A 2 kg instrument hangs from a shoulder strap by two wire rings, one on each side. This part holds a ring to the side wall.

- Datum: a point on the flat, upright wall, midway between two M3 threads that lie level, 30 mm apart.
- The ring is 2 mm wire. Its straight bar is 11.4 mm long and lies level, 9.7 mm below the datum, with its axis 1.1 mm from the wall.
- The ring must turn freely from hanging down to pointing up. Its opening is 14.4 mm wide.
- A bumper starts 4.8 mm above the datum at its lowest. Nothing may stand more than 5.5 mm off the wall.
- Worst load: 60 N upward on one ring.
- Rain, sweat and bare hands.
- Two per instrument, 16,000 a year.

A strip that hooks over the ring's bar and closes against the wall needs no pin or weld. I stamp it from 1.5 mm stainless 304 strip, cold-rolled to a yield of at least 350 MPa, bend it, and tumble it for the hands.

The plate is 40 x 7.4 mm with two 3.3 mm holes. From its middle an 11 mm wide tongue runs down, leaves the wall at 30 degrees, then turns back by 100 degrees. The width suits the 11.4 mm bar. The tongue's tip ends 0.3 mm from the wall, so a 2 mm wire can't slip out. The hook's inner radius of 1.5 mm lets the bar turn, and the whole part stands 4.3 mm off the wall.

Pulled upward, the bar wedges under the slope with 60/sin 30° = 120 N, bending the tongue to 120 x 4/4.1 = 117 MPa. The outward part, 104 N, bows the plate between its screws: 52 N x 9.5 mm / 2.8 mm³ = 176 MPa. The 120 N also passes 7.3 mm from the plate's centre line and twists both its arms: 120 x 7.3/2 = 438 N mm on each, over 0.29 x 7.4 x 1.5² = 4.8 mm³, is 91 MPa of shear. Together they make √(176² + 3 x 91²) = 236 MPa. Annealed 304 yields near 205 MPa, so in that state the plate would be 15% over and stay bent after the worst load. That is why the strip is cold-rolled: of its 350 MPa the worst load uses 236/350 = 67%, and it still takes the 1.5 mm bends. It still needs a pull test.

The part in FreeCAD (millimetres):

```python
"""Strap bracket. It lies on z = 0; the tongue runs along x and traps the ring against the wall."""

from math import cos, radians, sin

import FreeCAD as App
import Part
from FreeCAD import Vector

STRAP_PITCH = 30
STRAP_T = 1.5  # stainless 304 strip, cold-rolled to a yield of at least 350 MPa
STRAP_LEGS = (7.5, 4.4, 1.6)
STRAP_BENDS = (30, -100)
TONGUE_W = 11


def bend(r, heading, turn):
    """The step from start to end of an arc that leaves along heading and turns by turn degrees."""
    chord = 2 * r * sin(radians(abs(turn) / 2))
    angle = radians(heading + turn / 2)
    return Vector(chord * cos(angle), 0, chord * sin(angle))


def folded(t, r, legs, bends, start):
    """The section of a strip that starts along u: its straight legs, and the bends between them."""
    a, b = bends
    # length or radius, heading, turn
    steps = [
        # lower side
        (legs[0], 0, 0),
        (r + t, 0, a),
        (legs[1], a, 0),
        (r, a, b),
        (legs[2], a + b, 0),
        # tip, and back along the upper side
        (t, a + b + 90, 0),
        (legs[2], a + b + 180, 0),
        (r + t, a + b + 180, -b),
        (legs[1], a + 180, 0),
        (r, a + 180, -a),
        (legs[0], 180, 0),
    ]
    edges = []
    p = start
    for size, heading, turn in steps:
        if turn:
            end = p + bend(size, heading, turn)
            curve = Part.Arc(p, p + bend(size, heading, turn / 2), end)
        else:
            end = p + Vector(size * cos(radians(heading)), 0, size * sin(radians(heading)))
            curve = Part.LineSegment(p, end)
        edges.append(curve.toShape())
        p = end
    edges.append(Part.LineSegment(p, start).toShape())
    return Part.Face(Part.Wire(edges))


STRAP_PLATE, STRAP_H = 40, 7.4

section = folded(STRAP_T, STRAP_T, STRAP_LEGS, STRAP_BENDS, Vector(-STRAP_H / 2, -TONGUE_W / 2, 0))
tongue = section.extrude(Vector(0, TONGUE_W, 0))

plate = Part.makeBox(STRAP_H, STRAP_PLATE, STRAP_T, Vector(-STRAP_H / 2, -STRAP_PLATE / 2, 0))
plate = plate.makeFillet(2.5, [e for e in plate.Edges if e.BoundBox.ZLength > STRAP_T / 2])
for y in (STRAP_PITCH / 2, -STRAP_PITCH / 2):
    plate = plate.cut(Part.makeCylinder(3.3 / 2, STRAP_T + 2, Vector(0, y, -1)))

result = plate.fuse(tongue).removeSplitter()
Part.show(result)
```
